If a fuse blows in the transformer's 10 kV feeder, a spring-loaded arm throws the switch open. We need the bearing that this arm turns on, 40 a year.

It runs on the steel hub of the hand lever, 59.9 mm in diameter, which may itself be turning or standing still. Along the axis, measured from the cubicle's front panel, a fixed flange ends at 3 mm and the hand lever begins at 52 mm. The arm is an 8 mm steel plate between 43 and 51 mm, with a 75 mm bore, and must turn as one with the bearing.

The trip spring pulls on the arm at 22 mm from the panel, well behind the plate, with about 1320 N. The arm must not tip or jam under that pull. It swings about 60° and may wait for years between trips. The place is indoors and dry, and grease is applied at assembly.

The spring pulls 21 mm behind the arm's plate, so a bearing only as long as the plate would tip and bind. I use nearly the whole space instead: a plain sleeve 48 mm long, from 3.3 to 51.3 mm. The spring's line then falls between its ends, 18.7 mm from the rear one. It keeps 0.3 mm from the flange and 0.7 mm from the hand lever.

The material is CuSn12 bronze, because it slides on a steel hub with only the grease it got at assembly. The spring's average pressure is low, 1320 / (60 x 48) = 0.46 MPa. The 60 mm bore leaves 0.1 mm of running play.

Outside it measures 74.9 mm as drawn, 0.1 mm less than the arm's bore. That is too tight for silver brazing: at about 650 °C the bronze has grown by some 0.87 mm and the steel bore by only 0.66 mm, so the gap closes and the solder can't run in. Before it is made, the outside must come down to 74.6 mm, which leaves about 0.2 mm across the diameter when hot. The wall is then 7.3 mm.

It is turned from hollow bar, with 0.5 mm left in the bore. A jig holds it square to the arm's plate during brazing: with 0.2 mm of gap in a plate 8 mm thick, it could otherwise lean by 1 mm over the 40 mm behind the plate, more than the last cut can take out. The bore is cut to 60 mm after brazing, with the arm set true in the chuck, because the heat can warp it and the arm can sit a little off centre in its gap.

CAD program (build123d, mm):

```python
"""Trip hub. Runs greased on the lever's hub; the trip spring pulls between its two ends.
z = 0 is its rear end, 3.3 mm in front of the cubicle's front panel; z points away from the panel."""

from build123d import *

MV_D = 800
FRONT_T = 8
FACE_Y = -MV_D - FRONT_T
TRIP_SPRING_Y, LATCH_Y, ARM_Y, HAND_Y, DISC_Y, SWITCH_SPRING_Y = (FACE_Y - d for d in (22, 33, 43, 52, 66, 112))  # axes of springs, rear faces of plates
HUB_D = 60
TRIP_HUB_D = 75
HUB_Y = FACE_Y - 3.3
PLANES = {"X": (Plane.YZ, 1), "Y": (Plane.XZ, -1), "Z": (Plane.XY, 1)}  # a sketch's axes: y z, x z, x y
CUT = Mode.SUBTRACT
FAR = 8000
ORIGIN = [(0, 0)]


def circles(d, at=ORIGIN):
    with BuildSketch() as s:
        with Locations(*at):
            Circle(d / 2)
    return s.sketch


def prism(axis, sketch, start, end, mode=Mode.ADD):
    """Extrudes a sketch along an axis of the part that is being built."""
    plane, sign = PLANES[axis]
    extrude(plane.offset(sign * start) * sketch, amount=end - start, dir=plane.z_dir * sign, mode=mode)


def holes(axis, d, at=ORIGIN, start=-FAR, end=FAR):
    if at:
        prism(axis, circles(d, at), start, end, CUT)


def length_of(axis, section, start, end, *drilled):
    """A length of one section, or a flat blank; drilled: the arguments of holes() for each pattern."""
    with BuildPart() as p:
        prism(axis, section, start, end)
        for pattern in drilled:
            holes(*pattern)
    return p.part


outer = TRIP_HUB_D - 0.1
bore = HUB_D
high = round(HUB_Y - HAND_Y - 0.7, 1)
axis = "Z"

result = length_of(axis, circles(outer), 0, high, (axis, bore))
```
